- Bottom cross-piece of a framed wardrobe door, 16 mm thick.
- Datum: the door's bottom edge and its middle.
- The stiles' inner edges are 171 either side. Each has a groove 6.2 wide and 18 deep over its full height, centred in the thickness.
- A panel stands above. Its visible part begins at 65; its edge, 5.7 thick, comes down to 47 and must stay unglued. It weighs about 1.2 kg.
- A 6 mm stick-on bumper sits on the back, 160 to one side and 3.5 up.
- Load: a child on the door's free side bends each end joint with about 18 N·m.
- The shop has a router but no tenoning machine.
- Two per wardrobe, so 6,000 a year; indoors.

The stiles' grooves double as mortises, so the rail only needs tenons that fit them. They are 6.0 thick, which leaves a 0.1 mm glue line on each face, and 17.5 long in an 18 mm groove. The rail is 377 mm long overall, in pine with its grain lengthwise.

A groove 6.2 wide and 18 deep runs along the upper edge and out through the tenons. The panel stands on its bottom with 0.5 mm of play in thickness. The groove cuts the tenons to 47 mm high. Each joint then has 1,645 mm² of glue face, and 18 N·m twists it with about 1.3 N/mm² at the corners. That is worth a test, as the grain crosses there.

Disc cutters on the router shape both tenons and the groove in one set-up. The front bottom edge has a 4 mm radius; the back stays flat for the bumper.

The part in FreeCAD (millimetres):

```python
"""Door rail, drawn upside down: the panel's groove is below.

The origin is the middle of its back, 32.5 from the door's bottom edge.
"""

import FreeCAD as App
import Part
from FreeCAD import Vector

PITCH = 476  # from upright to upright
EDGE_R = 4  # rounding of the door's outer front edges
GAP = 4
DOOR_T = 16
FRAME_W = 65
DOOR_W = PITCH - GAP
LIGHT_W = DOOR_W - 2 * FRAME_W
GROOVE_W, GROOVE_DEEP, GLUE_LINE, TENON_L = 6.2, 18, 0.1, 17.5


def slab(width, low, high, back, thickness):
    """An upright rectangle, extruded from y = -back toward the front."""
    corner = Vector(-width / 2, -back - thickness, low)
    return Part.makeBox(width, thickness, high - low, corner)


def cheek(groove):
    """From the door's back to a tenon that is glued in this groove."""
    return (DOOR_T - groove) / 2 + GLUE_LINE


groove = GROOVE_W

half, edge = LIGHT_W / 2 + TENON_L, FRAME_W / 2
rail = slab(LIGHT_W, -edge, edge, 0, DOOR_T)
top_front = [
    e for e in rail.Edges
    if e.CenterOfMass.y < -DOOR_T + 0.01 and e.CenterOfMass.z > edge - 0.01
]
rail = rail.makeFillet(EDGE_R, top_front)
tenons = slab(2 * half, -edge, edge, cheek(groove), DOOR_T - 2 * cheek(groove))
panel_groove = slab(2 * half, -edge - GROOVE_DEEP, -edge + GROOVE_DEEP, (DOOR_T - groove) / 2, groove)

result = rail.fuse(tenons).cut(panel_groove).removeSplitter()
Part.show(result)
```
